A piston slides in this sleeve inside a prosthetic knee's damper, and the sleeve's openings set how the leg swings. Resistance must build up as the knee bends, and the last few millimetres of straightening must be slowed.

Heights are from the lower end.
- Piston: 22 mm. At the straight knee its upper land lies at 71.5 to 75.5 mm, with a waist below it that carries the oil. Bending moves it down by 32.7 mm. A 0.8 mm bleed joins the waist to the room above the piston, and so does a check valve with a 1.2 mm jet, which opens only in straightening.
- Two adjusting needles close on 2 mm openings in front, at 48.5 and 76 mm.
- The lower end stands in a 26 mm sealed socket. The upper end, at 82 mm, meets a gland with a 2 mm radial dowel at 80.5 mm, square to the needles, on the left seen from the front.
- An accumulator ring with a rubber seal slides on the outside, between 29 and 45 mm.
- Oil at 180 bar below the piston, about 10 bar outside.
- Yearly need: 800.

Four 1.3 mm ports in the rear wall, at 54, 59, 64 and 69 mm, make the resistance progressive. The land reaches them one after another between about 2 and 18 mm of bending stroke, and then the front needle's opening is left, until the land reaches that too at about 22 mm. From about 24 mm on, only the piston's bleed lets the oil out, so the last 9 mm of bending are braked hardest. On the way back they close in reverse order. For the last 6 mm of straightening, the oil above the piston has only the upper needle, the bleed and the check valve's jet, and of these the needle is the one that can be set.

The wall is 2 mm. At 180 bar the hoop stress at the bore is 18 × (13² + 11²) / (13² − 11²) = 109 MPa. The ports always lie above the piston's lower end, so they do not weaken the part under stance pressure.

Stainless 303 turns and drills cleanly, so the needles close on clean edges. The sleeve is turned from tube, its outside is ground for the accumulator's seal, and its bore is honed after drilling so that no burr meets the piston. Then the edges of all openings and of the notch are rounded by about 0.1 mm, inside and outside, because the piston's seal and the accumulator's cross them at assembly. Both ends have 30° lead-ins for seals. A notch 2.05 mm wide takes the dowel, with 0.4 mm to spare under it, so the gland seats on the sleeve's end and not on the dowel.

The part in build123d (millimetres):

```python
"""Control sleeve. A dowel in the gland clocks it, so that its seats lie under the needles; the damper's screwed cap clamps it, through the gland.

Its lower end lies at z = 9, so heights here are 9 more than in the brief. The front is -x.
"""

import math
from build123d import *

SEAL_PLAY = 0.05  # off the outside diameter, which passes through O-rings
LEAD, LEAD_ANGLE = 0.5, 30  # a seal is led into its bore, or onto its rod, by so much a side
LEAD_L = LEAD / math.tan(math.radians(LEAD_ANGLE))
DOWEL_D = 2
BORE = 22
SLEEVE_D = 26
SLEEVE_Z, SLEEVE_TOP, PORT_D, PORTS_Z = 9, 91, 1.3, (63, 68, 73, 78)
NEEDLE_PORT, NEEDLE_Z = 2, (57.5, 85)  # swing flexion, swing extension
KEYS = ((7, 89.5), (10.2, 105.5))  # radius and height of the gland's dowels; the first is the sleeve's
NOTCH = 2.05
NOTCH_ROOM = 0.4  # under the dowel, so that the gland seats on the sleeve alone
SLEEVE_NOTCH_Z, BARREL_NOTCH_Z = (z - DOWEL_D / 2 - NOTCH_ROOM for _, z in KEYS)
UP = (Align.CENTER, Align.CENTER, Align.MIN)


def facing(at, way):
    """A place whose z points along way."""
    return Plane(origin=at, z_dir=way).location


def round_bar(d, z0, z1, mode=Mode.ADD):
    with Locations((0, 0, z0)):
        Cylinder(d / 2, z1 - z0, align=UP, mode=mode)


def bore(d, z0, z1):
    round_bar(d, z0, z1, Mode.SUBTRACT)


def seal_mouth(d, z, way):
    """Lead-in for a seal, at a bore whose mouth lies at z and opens toward way."""
    with Locations(facing((0, 0, z), (0, 0, -way))):
        Cone(d / 2 + LEAD, d / 2, LEAD_L, align=UP, mode=Mode.SUBTRACT)


def seal_nose(d, z, way, lead=LEAD, long=LEAD_L):
    """Lead-in for a seal, at a rod whose end lies at z and looks toward way."""
    end = Plane((0, 0, z), z_dir=(0, 0, -way))
    add(Solid.make_cylinder(d / 2 + 1, long, end) - Solid.make_cone(d / 2 - lead, d / 2, long, end), mode=Mode.SUBTRACT)


def hole(d, depth, *places, mouth=0.0):
    """Holes that go in against each place's z; mouth is the diameter of a 90 degree countersink."""
    for place in places:
        with Locations(place):
            bore(d, -depth, 0)
            if mouth:
                Cone(d / 2, mouth / 2, (mouth - d) / 2, align=(Align.CENTER, Align.CENTER, Align.MAX), mode=Mode.SUBTRACT)


def block(x0, x1, y0, y1, z0, z1, mode=Mode.ADD):
    with Locations(((x0 + x1) / 2, (y0 + y1) / 2, (z0 + z1) / 2)):
        Box(abs(x1 - x0), abs(y1 - y0), abs(z1 - z0), mode=mode)


def radial(r, z, turn=180):
    """A place at radius r and height z, its z pointing outward; 180 is the front."""
    return Rot(Z=turn) * Location((r, 0, z), (0, 90, 0))


KNEE_SEATS = [radial(SLEEVE_D / 2, z) for z in NEEDLE_Z]


def sleeve_ports():
    """Diameter and place of each port: the needles' seats in front, the staggered ones behind."""
    return [(NEEDLE_PORT, seat) for seat in KNEE_SEATS] + [(PORT_D, radial(SLEEVE_D / 2, z, 0)) for z in PORTS_Z]


with BuildPart() as sleeve:
    round_bar(SLEEVE_D - SEAL_PLAY, SLEEVE_Z, SLEEVE_TOP)
    bore(BORE, SLEEVE_Z, SLEEVE_TOP)
    for z, end in ((SLEEVE_Z, -1), (SLEEVE_TOP, 1)):
        seal_nose(SLEEVE_D - SEAL_PLAY, z, end)
    seal_mouth(BORE, SLEEVE_TOP, 1)
    for d, place in sleeve_ports():
        hole(d, SLEEVE_D - BORE, place)
    block(-NOTCH / 2, NOTCH / 2, 0, SLEEVE_D, SLEEVE_NOTCH_Z, SLEEVE_TOP, Mode.SUBTRACT)

result = sleeve.part
```
